Needed 150 times a year: the top and side of a laser cutter's front right corner, behind a face plate that is already shaped. Datum is the cabinet's side plane, its front and the body's lower edge. The plate's rear surface lies 8 mm back up to 85 mm out, then runs to 82 mm back at 293 mm out and stays there to 325 mm; it is 630 mm high with 28 mm rounded outer corners, and its 2 mm flange lies on the cabinet. Frame tubes reach 323 mm out, a bellows 610 mm up. A side wall starts 277 mm back, and a moving cover comes to 305 mm before its buffer gives. A levelling nut, 35 mm over corners, sits 260 mm out and 225 mm back, 22 to 40 mm up.

Between the frame at 323 mm and the outer line at 325 mm there is room for just 2 mm of sheet, so the wrap is 2 mm DC01, laser cut, folded and powder coated. It is welded to the back of the face plate.

Side, top and a short foot are one piece, bent at 28 mm outer radius to follow the plate's rounded corners. The top's front edge repeats the plate's line with 0.2 mm of play beside the flat and the flange, so it drops in without filing and the seam can be welded.

The foot turns in only 40 mm. It ends 285 mm out, 8 mm clear of the levelling nut. At the rear the wrap stops at 275 mm. That leaves a 2 mm joint to the side wall and 30 mm to the moving cover, enough for a finger until the buffer gives.

The part in CadQuery (millimetres):

```python
"""Corner wrap right."""

import cadquery as cq

SHEET = 2
HALF = 1140
CABINET_HALF = 815
CORNER_W, CORNER_H, CORNER_FACE, CORNER_FLAT, CORNER_SWEEP, CORNER_DEPTH, EDGE_R = HALF - CABINET_HALF, 630, 6, 85, 80, 275, 28

w, h, near, y = CORNER_W, CORNER_H, CORNER_FACE + SHEET + 0.2, (CORNER_SWEEP + SHEET, CORNER_DEPTH)
bend, lip = w - EDGE_R, w - EDGE_R - 12
top = [(SHEET + 0.2, y[1]), (SHEET + 0.2, near + 2), (SHEET + 2.2, near), (CORNER_FLAT - 0.5, near), (w - EDGE_R - 5, y[0]), (bend, y[0]), (bend, y[1])]

# Side wall with its rounded bends and the lips above and below
side = (
    cq.Workplane("XZ", origin=(0, y[1], 0))
    .moveTo(lip, 0)
    .lineTo(bend, 0)
    .tangentArcPoint((w, EDGE_R), relative=False)
    .lineTo(w, h - EDGE_R)
    .tangentArcPoint((bend, h), relative=False)
    .lineTo(lip, h)
    .lineTo(lip, h - SHEET)
    .lineTo(bend, h - SHEET)
    .tangentArcPoint((w - SHEET, h - EDGE_R), relative=False)
    .lineTo(w - SHEET, EDGE_R)
    .tangentArcPoint((bend, SHEET), relative=False)
    .lineTo(lip, SHEET)
    .close()
    .extrude(y[1] - y[0])
)

# Top panel
piece = side.union(cq.Workplane("XY", origin=(0, 0, h - SHEET)).polyline(top).close().extrude(SHEET))

result = piece
```
